Two live 120 V terminals have to be held on the side of a valve coil and kept apart from its winding and from the earthed yoke until epoxy is cast round everything. Measured from the coil's axis, the taped winding ends at 16.75 mm, between spool flanges 31.6 mm apart, and the yoke's 3 mm back begins at 18.5 mm, with a 12.5 mm hole through which the terminals must reach the leads outside. Each terminal has a pin 1.5 mm thick and 2.5 mm long under a solder cup 2.4 mm across; the coil runs continuously at up to 52 °C ambient, the resin takes the pull of the leads, and the yearly need is 1,500.

Only 1.75 mm lies between winding and yoke, so the block is a thin saddle with a nose. It is injection moulded round both terminals in glass-filled PA6 of a flame-retardant grade, which insulates, stays stiff on a warm coil and needs no step to fit the pins.

The saddle is 31 × 9 mm and hollowed to the winding's 33.5 mm diameter. Its length nearly fills the space between the flanges, so it can't slide along the winding. Glue between saddle and tape keeps it from slipping round the winding or lifting off before the resin sets.

The nose, 8.3 mm across, stands 2 mm into the yoke's hole. It gives the pins their full 2.5 mm of depth and still leaves at least 1.3 mm of plastic between them and the winding.

The terminals stand 5 mm apart, which leaves 2.6 mm between the cups. From each cup to the edge of the yoke's hole there are 2.5 mm, which the resin fills.

The part in CadQuery (millimetres):

```python
"""Terminal block."""

import cadquery as cq

COIL_L = 47
YOKE_T = 3
SKIN = 2
WRAP_D = 33.5
BLOCK_L, BLOCK_W, BLOCK_X, BLOCK_NOSE_X = 31, 9, COIL_L / 2 - SKIN - YOKE_T, 20.5
TERMINAL_L = 2.5
TERMINAL_PIN_D = 1.5
LEAD_PITCH = 5

# it lies between the taped winding and the yoke; the resin flows past its nose through the yoke's hole
wrap = cq.Workplane("YZ").circle(WRAP_D / 2).extrude(BLOCK_L, both=True)

result = (
    cq.Workplane("XY")
    .box(BLOCK_L, BLOCK_W, BLOCK_X, centered=(True, True, False))
    .edges("|Z")
    .fillet(1)
    .cut(wrap)
    .faces(">Z")
    .workplane(origin=(0, 0, BLOCK_X))
    .circle((BLOCK_W - 0.7) / 2)
    .extrude(BLOCK_NOSE_X - BLOCK_X)
    .faces(">Z")
    .workplane(origin=(0, 0, BLOCK_NOSE_X))
    .rarray(1, LEAD_PITCH, 1, 2)
    .hole(TERMINAL_PIN_D, TERMINAL_L)
)
```
